The shaft of a robot's servo motor turns at 4,550 rpm with up to 16 N m, and 800 are needed a year. From its gear end (0) it meets:
- a pinion with a 14.04 mm shank, 16.5 mm long, pressed into it;
- a seal lip for 25 mm, between 3.5 and 10.5 mm, with gear oil outside;
- a 25 mm bearing from 18.5 to 33.5 mm, held both ways, fitted from the gear end;
- a magnet rotor of 32 mm bore from 42.5 to 87.5 mm, with a 6 mm key;
- a brake hub of 20 mm bore from 111.5 to 129.5 mm, with a 6 mm key;
- a 17 mm bearing from 129.5 to 141.5 mm;
- a resolver rotor of 12 mm bore from 148.5 to 164.5 mm, with a 3 mm key, held by an M5 screw and washer.

Magnets and resolver must keep one fixed angle to each other.

The bores of the neighbours set the diameters. Full torque adds only about 7 MPa at the circlip groove, 23.9 mm outside and 14 mm inside. The pinion's press fit loads the shaft most: 0.04 mm of interference in the 14 mm bore, with 24.9 mm outside, gives a pressure of about 200 MPa and an equivalent stress of about 500 MPa at the bore. Tempered 42CrMo4 bar up to 40 mm thick yields at 750 MPa, so it holds.

A 36 mm collar divides the shaft. Toward the rear each seat is smaller than the one before it, so magnets, brake, bearing and resolver go on in turn. From the gear end only the front bearing goes on, up to a 30 mm shoulder, with a circlip behind it. The seal's track is 24.9 mm, so that bearing passes without scratching it. The track is hardened against the lip.

All three keyways lie in one line and are milled in one holding, which fixes the resolver to the magnets. The shaft ends at 164 mm, 0.5 mm inside the resolver's rotor, so the washer clamps the rotor and not the shaft.

I turn it from tempered 42CrMo4 bar and grind the seats.

CAD program (build123d, mm):

```python
"""Rotor shaft, along z. Its gear end, the brief's 0, lies at z = 114.5, and the rear end at z = 278.5."""

import math
from build123d import *

def polar(r, angle, centre=(0, 0)):
    return (centre[0] + r * math.cos(math.radians(angle)), centre[1] + r * math.sin(math.radians(angle)))


PINION_TO = 114.5
PINION_SHANK_D = 14
PINION_SEAT = 17.5
FRAME_TO = 247
REGISTER = 3
SEAL_TRACK_D = 24.9  # inside the seal's 25 h11; the bearing slips over it
FRONT_BEARING = (25, 52, 15)
FRONT_BEARING_Z = 133
REAR_BEARING = (17, 40, 12)
REAR_BEARING_Z = FRAME_TO - REGISTER
STACK_FROM = 157
STACK_TO = 202
MAGNET_SEAT_D = 32
COLLAR_D = 36
BRAKE_SEAT_D = 20
BRAKE_HUB_FROM = 226
RESOLVER_SEAT_D = 12
SHAFT_TO = 278.5
CENTRE_D = 6
PINION_MOUTH_D = 15.5
KEY, SMALL_KEY = (6, 14, 3.5, 2.8), (3, 10, 1.8, 1.4)  # DIN 6885 A: width, length, depth in the shaft and in the hub
MAGNET_KEY, BRAKE_KEY, RESOLVER_KEY = KEYS = [(KEY, MAGNET_SEAT_D, 180), (KEY, BRAKE_SEAT_D, 235), (SMALL_KEY, RESOLVER_SEAT_D, 271)]
RESOLVER_FROM = 266
RESOLVER_TO = 276
RESOLVER_COIL = 3
M5_TAP = 12
M5_DRILL = 15
CLIP_GROOVES = {12: 1.1, 25: 1.3}
SHAFT_CLIPS = {12: (11.5, 1, 1.8, 3.3), 25: (23.9, 1.2, 3, 4.4)}  # DIN 471: groove, thickness, width, lug
LEAD, SMALL_LEAD = 0.5, 0.3  # chamfers of the shaft's steps
REAMING, REAMER_ROOM = 0.25, 2
TAP_DRILL = {4: 3.3, 5: 4.2, 6: 5, 8: 6.8, 12: 10.2, 14: 12}


def outline(points, plane=Plane.XY):
    """A face through corners (x, y), rounded corners (x, y, radius) and arcs (centre, radius, from angle, to angle)."""
    with BuildSketch(plane, mode=Mode.PRIVATE) as flat:
        ends = [(polar(p[1], p[2], p[0]), polar(p[1], p[3], p[0])) if len(p) == 4 else (p[:2], p[:2]) for p in points]
        with BuildLine():
            for p, (start, end), (following, _) in zip(points, ends, ends[1:] + ends[:1]):
                if len(p) == 4:
                    ThreePointArc(start, polar(p[1], (p[2] + p[3]) / 2, p[0]), end)
                if math.dist(end, following) > 1e-6:
                    Line(end, following)
        make_face()
        for p in points:
            if len(p) == 3:
                fillet(flat.vertices().sort_by_distance((p[0], p[1], 0))[0], p[2])
    face = flat.sketch.face()
    return face if face.normal_at().dot(plane.z_dir) > 0 else -face


def turned(points, plane=Plane.XY):
    """A profile of (radius, height) revolved about the plane's z."""
    with BuildPart(mode=Mode.PRIVATE) as body:
        revolve(outline(points, Plane(plane.origin, plane.x_dir, -plane.y_dir)), Axis(plane.origin, plane.z_dir))
    return body.part


def drilled(d, depth, tap=0, tap_depth=0):
    """A drilled hole with its point, down from z = 0; a thread is plain, at its major diameter."""
    tip = [(d / 2, -depth), (0, -depth - d / 2 * math.tan(math.radians(20))), (0, 0)]
    return turned([(tap / 2, 0), (tap / 2, -tap_depth), (d / 2, -tap_depth), *tip] if tap else [(d / 2, 0), *tip])


def tapped(m, tap_depth, depth):
    return drilled(TAP_DRILL[m], depth, m, tap_depth)


def ring(bore, d, low, high, edge=0):
    """A plain ring, its edges chamfered."""
    a, b = bore / 2, d / 2
    if not edge:
        return turned([(a, low), (b, low), (b, high), (a, high)])
    return turned([(a, low + edge), (a + edge, low), (b - edge, low), (b, low + edge), (b, high - edge), (b - edge, high), (a + edge, high), (a, high - edge)])


def facing_tool(points, z):
    """Places at height z whose own z points toward the gear end, down the shaft's z."""
    return [Pos(x, y, z) * Rot(180, 0, 0) for x, y in points]


def radial(r, angle, z):
    return Plane(origin=(*polar(r, angle), z), x_dir=(0, 0, 1), z_dir=(*polar(1, angle), 0)).location


def reamed(d, depth):
    return drilled(d - REAMING, depth + REAMER_ROOM, d, depth)


def solid_of(profile):
    return turned([(0, profile[0][1]), *profile, (0, profile[-1][1])])


def clip_groove(d, z, way=1):
    """The groove of a shaft circlip that bears on a face at z."""
    return ring(SHAFT_CLIPS[d][0], d + 1, *sorted((z, z + way * CLIP_GROOVES[d])))


BORE_CLIP_Z = FRONT_BEARING_Z + FRONT_BEARING[2]
RESOLVER_HUB = (RESOLVER_FROM - RESOLVER_COIL, RESOLVER_TO + RESOLVER_COIL)
SHAFT_STEPS = {  # (diameter, from)
    "seal": (SEAL_TRACK_D, PINION_TO), "front bearing": (FRONT_BEARING[0] + 0.01, FRONT_BEARING_Z - 1), "front shoulder": (30, BORE_CLIP_Z), "collar": (COLLAR_D, STACK_FROM - 4),
    "magnets": (MAGNET_SEAT_D - 0.04, STACK_FROM), "neck": (24, STACK_TO + 1), "brake": (BRAKE_SEAT_D - 0.02, BRAKE_HUB_FROM), "rear bearing": (REAR_BEARING[0] + 0.01, REAR_BEARING_Z),
    "rear shoulder": (16, REAR_BEARING_Z + REAR_BEARING[2] + 1), "resolver": (RESOLVER_SEAT_D - 0.02, RESOLVER_HUB[0])}


def shaft_profile():
    """Each step is chamfered at the end over which parts go on."""
    points, steps = [], list(SHAFT_STEPS.values())
    for (before, _), (d, low), (_, high) in zip([(0, 0)] + steps, steps, steps[1:] + [(0, SHAFT_TO)]):
        r = d / 2
        points += [(max(r - LEAD, before / 2), low), (r, low + LEAD), (r, high)] if low < STACK_FROM else [(r, low), (r, high - SMALL_LEAD), (r - SMALL_LEAD, high)]
    return list(dict.fromkeys(points))


def key_floor(key, seat, z):
    return radial(seat / 2 - key[2], 90, z)


def centre_depth(d):
    return d / 2 / math.tan(math.radians(30))


def centre_hole(d):
    return turned([(0, 0), (0, -centre_depth(d)), (d / 2, 0)])


with BuildPart() as shaft:
    add(solid_of(shaft_profile()))
    add(clip_groove(FRONT_BEARING[0], FRONT_BEARING_Z, -1), mode=Mode.SUBTRACT)
    with Locations(*facing_tool([(0, 0)], PINION_TO)):
        add([reamed(PINION_SHANK_D, PINION_SEAT), centre_hole(PINION_MOUTH_D)], mode=Mode.SUBTRACT)
    with Locations((0, 0, SHAFT_TO)):
        add([tapped(5, M5_TAP, M5_DRILL), centre_hole(CENTRE_D)], mode=Mode.SUBTRACT)
    for key, seat, z in KEYS:
        with BuildSketch(Plane(key_floor(key, seat, z))):
            SlotOverall(key[1], key[0])
        extrude(amount=key[0], mode=Mode.SUBTRACT)

result = shaft.part
```
